- The undriven one of two parallel links that swing a toy robot's arm out by 85°. Pivots 36 mm apart.
- The same piece serves left and right: 400,000 a year.
- Heights are in mm above the shelf on which the link lies.
- Inner pivot: a fixed ABS post, 4.4 thick at the shelf, tapering 0.6° a side. A boss round it ends at height 7.9; elsewhere the cover is 14 up.
- Outer pivot: an eye in the arm with a 4.55 bore, from height 3.4 to 6.7. The arm must not lift off.
- Spring: a coil round the inner pivot, 7.2 inside and 8.2 outside, from height 3.3 to 6.7. Its 7.5 long leg pushes the link inward, to shut the arm, with 5 to 13 N mm. The leg lies at height 3.6 on one side of the toy and 6.4 on the other, and may ride up.
- The arm weighs about 20 g, shared with the other link.

A flat bar, 7 mm wide and 3 mm thick, carries so light an arm easily. Acetal turns on the ABS post without seizing, and everything stands on one face, so the mould opens plainly.

At the inner end the bar rises into a sleeve 7.5 mm high, which uses nearly all the height there and keeps the arm from drooping. Its bore tapers with the post and keeps 0.15 mm of play all the way. The sleeve is 6.6 mm outside, so it also centres the spring.

The outer end has a 4.4 mm pin, about 0.3 mm longer than the eye. A washer-head screw in its end keeps the arm on without clamping it.

The spring's leg pushes on a 2 mm peg, 8 mm from the pivot, with about 2 N. The peg is 8 mm tall, 4.5 mm above the higher leg, so a coil that rides up stays caught. It stands on the bar's centre line, which is why one piece fits both sides.

The part in CadQuery (millimetres):

```python
"""Idler link."""

import cadquery as cq

LEAST_DRAFT = 0.6
PIVOT_PLAY = 0.15
PILOT_D = 1.76
LINK_L = 36

LINK_T = 3
POST_D = 4.4
SLEEVE_D = 6.6
SLEEVE_L = 7.5
LINK_W = 7
LINK_PIN_L = 3.65
SPRING_PEG_R = 8
SPRING_PEG_D = 2
SPRING_PEG_L = 8  # it keeps the upper leg when the coil cocks or rides up its sleeve


def arm_link():
    """Its post is the origin, its far end lies along x."""
    plate = (
        cq.Workplane("XY")
        .box(LINK_L, LINK_W, LINK_T, centered=(False, True, False))
        .union(cq.Workplane("XY").circle(4.2).extrude(LINK_T))
        .union(cq.Workplane("XY").center(LINK_L, 0).circle(LINK_W / 2).extrude(LINK_T))
    )
    top = cq.Workplane("XY", origin=(0, 0, LINK_T))
    sleeve = top.circle(SLEEVE_D / 2).extrude(SLEEVE_L - LINK_T, taper=LEAST_DRAFT)
    pin = top.center(LINK_L, 0).circle(POST_D / 2).extrude(LINK_PIN_L)
    bore = cq.Workplane("XY").circle((POST_D + PIVOT_PLAY) / 2).extrude(SLEEVE_L, taper=LEAST_DRAFT)
    # The cored hole for a tapping screw, which enters at the pin's end.
    pilot = (
        cq.Workplane("YX", origin=(LINK_L, 0, LINK_T + LINK_PIN_L))
        .circle(PILOT_D / 2)
        .extrude(LINK_T + LINK_PIN_L, taper=LEAST_DRAFT)
    )
    return plate.union(sleeve).union(pin).cut(bore).cut(pilot)


spring_peg = (
    cq.Workplane("XY", origin=(SPRING_PEG_R, 0, LINK_T))
    .circle(SPRING_PEG_D / 2)
    .extrude(SPRING_PEG_L, taper=LEAST_DRAFT)
)

result = arm_link().union(spring_peg)
```
